This piece of a positioning stage holds the ball screw's bearings and carries the motor's adapter; positions count from the screw's axis and the base's end face, inward positive. It enters a channel 30 mm wide with its floor 11 mm below the axis, takes four M3 screws from below at 3.5 and 10.5, 23 apart, slides past 5.7 mm screw heads 17.2 to each side, 3.5 up and 1.5 proud of the end face, and stops a buffer at 14, below a table 8.5 above the axis, which is relieved to 9.5 outside the end face, 13 to each side. It locates a bearing pair 13 mm across and 8 mm long against 415 N, with a retainer on four M2 screws at 15 x 9; a 16 mm coupling must be tightened from above, as must the set screw of the ball screw's locknut, 11 mm across flats at -2 to 3; the user's coupling guard, 0.5 mm sheet bowed to 9 above the axis, takes two M2 screws 18 apart at -7, and the adapter meets the bracket at -13.5 with two M3 screws 30 apart and two 2 mm dowels 26 apart, 4.5 below the axis; 600 a year.

The screw must lie parallel to the rails without adjustment. The nose is therefore 29.97 mm wide, with 0.03 mm of play in the channel, and the shoulder behind it bears on the base's end. Nose, shoulder and bearing seat are milled in one set-up from 6061-T6, which keeps the piece light.

The seat is 13 mm across and 9 mm deep. It leaves room for the 8 mm pair and the retainer's spigot, and ends at an 11 mm bore that supports only the outer ring.

From the other end a 17 mm bore clears the 16 mm coupling. A window 12 mm wide opens it upward for the key.

Toward its top the nose narrows to 24 mm, since at full width it would strike the rail-end screw heads on its way in. Notches 2 mm deep in the shoulder then house those 1.5 mm heads.

The model, in CadQuery:

```python
"""Bearing bracket."""

import math
import cadquery as cq

AXIS_Z = 16  # height of the ball screw
PITCH = {2: 0.4, 2.5: 0.45, 3: 0.5, 4: 0.7, 5: 0.5, 8: 1}  # M5 and M8 are fine threads
MOUTH = 0.3  # how far a tapped hole's chamfer stands outside its thread
LEAD_IN = 0.3
POINT_ANGLE = 140
REAM_STOCK, REAM_RUNOUT = 0.2, 0.8  # a reamed hole's pilot: so much narrower, and so much deeper
FLOOR_Z = 5
CHANNEL_W = 30
FORK_L, FORK_W, FORK_TOP, FORK_CHAMFER = 13.5, 38, 7, 1.5
FORK_BOTTOM, FORK_BEVEL = -10.5, 2.5
WINDOW_W = 12
POCKET_R = 2.5  # corners of milled pockets
RECESS_W, RECESS_DEPTH = 24, 0.5
COVER_HOLE_X, COVER_HOLE_PITCH = -7, 18  # two M2 x 2.5 pan heads for the user's coupling guard: sheet 0.5, bowed to R8.5 inside
COVER_THREAD = 2.4  # screws go 2 deep at most
COUPLING_BORE, COUPLING_BORE_X = 17, 3.5
NOSE_L, NOSE_W, NOSE_TOP, NOSE_BOTTOM = 14, CHANNEL_W - 0.03, 8, FLOOR_Z - AXIS_Z
NOSE_BEVEL, NOSE_FIT_TOP, NOSE_TOP_W = 1.3, -2, 24  # it narrows to pass the rails' end screws
NOTCH_Y, NOTCH_Z, NOTCH_R, NOTCH_DEPTH = 14, 0, 3.2, 2  # room for their heads in the shoulder
FOOT_XS = (3.5, 10.5)
FOOT_PITCH = 23
FOOT_THREAD = 7.2
BEARING_D = 13
BEARING_W = 4
SHOULDER_BORE = 11
SPIGOT_L = 1.7
RETAINER_GAP = 0.7  # off the bracket, so that the spigot still clamps a pair that is 0.5 under its width
RETAINER_PITCH = (15, 9)
RETAINER_THREAD = 6.2
SEAT_DEPTH = 2 * BEARING_W + SPIGOT_L - RETAINER_GAP
ADAPTER_SCREW_PITCH = 30
ADAPTER_THREAD = 7
DOWEL_D = 2
DOWEL_IN = 5
DOWEL_PITCH = 26
DOWEL_Z = -4.5
SIDES = (-1, 1)

# Faces that take holes, each looking out of the part
NOSE_FACE = cq.Plane(origin=(NOSE_L, 0, 0), xDir=(0, 1, 0), normal=(1, 0, 0))
FORK_FACE = cq.Plane(origin=(-FORK_L, 0, 0), xDir=(0, -1, 0), normal=(-1, 0, 0))
FOOT_FACE = cq.Plane(origin=(0, 0, NOSE_BOTTOM), xDir=(1, 0, 0), normal=(0, 0, -1))
RECESS_FACE = cq.Plane(origin=(0, 0, FORK_TOP - RECESS_DEPTH), xDir=(1, 0, 0), normal=(0, 0, 1))


def pair(pitch):
    return [side * pitch / 2 for side in SIDES]


def grid(pitch_a, pitch_b):
    return [(a, b) for a in pair(pitch_a) for b in pair(pitch_b)]


def both_halves(right):
    return right + [(-a, b) for a, b in reversed(right)]


FOOT_HOLES = [(x, y) for x in FOOT_XS for y in pair(FOOT_PITCH)]
FORK_SECTION = both_halves([(FORK_W / 2 - FORK_BEVEL, FORK_BOTTOM), (FORK_W / 2, FORK_BOTTOM + FORK_BEVEL), (FORK_W / 2, FORK_TOP - FORK_CHAMFER), (FORK_W / 2 - FORK_CHAMFER, FORK_TOP)])
NOSE_SECTION = both_halves([(NOSE_W / 2 - NOSE_BEVEL, NOSE_BOTTOM), (NOSE_W / 2, NOSE_BOTTOM + NOSE_BEVEL), (NOSE_W / 2, NOSE_FIT_TOP), (NOSE_TOP_W / 2, NOSE_TOP)])


def tap_drill(size):
    return round(size - PITCH[size], 2)


def drill_depth(size, thread):
    """Full diameter of a blind tap hole: two pitches past its thread."""
    return thread + 2 * PITCH[size]


def point_length(d):
    return d / 2 / math.tan(math.radians(POINT_ANGLE / 2))


def turned(profile):
    """A solid of revolution about Z, from (radius, z) points."""
    return cq.Workplane("XZ").polyline(profile).close().revolve(360, (0, 0, 0), (0, 1, 0)).val()


def tapped(size, thread):
    """The room of a chamfered tapped hole, from z = 0 down."""
    r, core, deep = size / 2, tap_drill(size), drill_depth(size, thread)
    return turned([(0, 0), (r + MOUTH, 0), (r, -MOUTH), (r, -thread), (core / 2, -thread), (core / 2, -deep), (0, -deep - point_length(core))])


def bored(d, depth):
    """The room of a flat-bottomed seat with its lead-in, from z = 0 down."""
    return turned([(0, 0), (d / 2 + LEAD_IN, 0), (d / 2, -LEAD_IN), (d / 2, -depth), (0, -depth)])


def reamed(d, depth):
    """The room of a blind dowel hole, from z = 0 down."""
    pilot, deep = d - REAM_STOCK, depth + REAM_RUNOUT
    return turned([(0, 0), (d / 2 + LEAD_IN, 0), (d / 2, -LEAD_IN), (d / 2, -depth), (pilot / 2, -depth), (pilot / 2, -deep), (0, -deep - point_length(pilot))])


def sink(body, face, points, room):
    """Cut the room into the body at points of a face."""
    return body.copyWorkplane(cq.Workplane(face)).pushPoints(points).cutEach(lambda loc: room.moved(loc), True)


# Fork outside the base, nose inside its channel
fork = cq.Workplane("YZ").polyline(FORK_SECTION).close().extrude(-FORK_L)
nose = cq.Workplane("YZ").polyline(NOSE_SECTION).close().extrude(NOSE_L)
bracket = fork.union(nose).faces(">X").edges().chamfer(LEAD_IN)
for side in SIDES:
    notch = (
        cq.Workplane("YZ")
        .center(side * (NOTCH_Y + FORK_W / 2), NOTCH_Z + FORK_W / 2)
        .rect(FORK_W, FORK_W)
        .extrude(-NOTCH_DEPTH)
        .edges("|X")
        .fillet(NOTCH_R)
    )
    bracket = bracket.cut(notch)

# Bearing seat, shoulder and the coupling's room
bracket = sink(bracket, NOSE_FACE, [(0, 0)], bored(BEARING_D, SEAT_DEPTH))
bracket = bracket.copyWorkplane(cq.Workplane(NOSE_FACE)).pushPoints([(0, 0)]).hole(SHOULDER_BORE, NOSE_L)
bracket = sink(bracket, FORK_FACE, [(0, 0)], bored(COUPLING_BORE, FORK_L + COUPLING_BORE_X))

# Window to the coupling and the locknut, in a shallow recess
window = (
    cq.Workplane("XY")
    .box(2 * FORK_L, WINDOW_W, NOSE_TOP, centered=(False, True, False))
    .edges("|Z")
    .fillet(POCKET_R)
    .translate((COUPLING_BORE_X - 2 * FORK_L, 0, 0))
)
recess = (
    cq.Workplane("XY")
    .box(2 * FORK_L, RECESS_W, RECESS_DEPTH, centered=(False, True, False))
    .edges("|Z")
    .fillet(POCKET_R)
    .translate((-2 * FORK_L, 0, FORK_TOP - RECESS_DEPTH))
)
bracket = bracket.cut(window).cut(recess)
bracket = sink(bracket, RECESS_FACE, [(COVER_HOLE_X, y) for y in pair(COVER_HOLE_PITCH)], tapped(2, COVER_THREAD))

# Screws of the retainer, the base and the adapter; dowels
bracket = sink(bracket, NOSE_FACE, grid(*RETAINER_PITCH), tapped(2, RETAINER_THREAD))
bracket = sink(bracket, FOOT_FACE, FOOT_HOLES, tapped(3, FOOT_THREAD))
bracket = sink(bracket, FORK_FACE, [(y, 0) for y in pair(ADAPTER_SCREW_PITCH)], tapped(3, ADAPTER_THREAD))
bracket = sink(bracket, FORK_FACE, [(y, DOWEL_Z) for y in pair(DOWEL_PITCH)], reamed(DOWEL_D, DOWEL_IN))

result = bracket
```
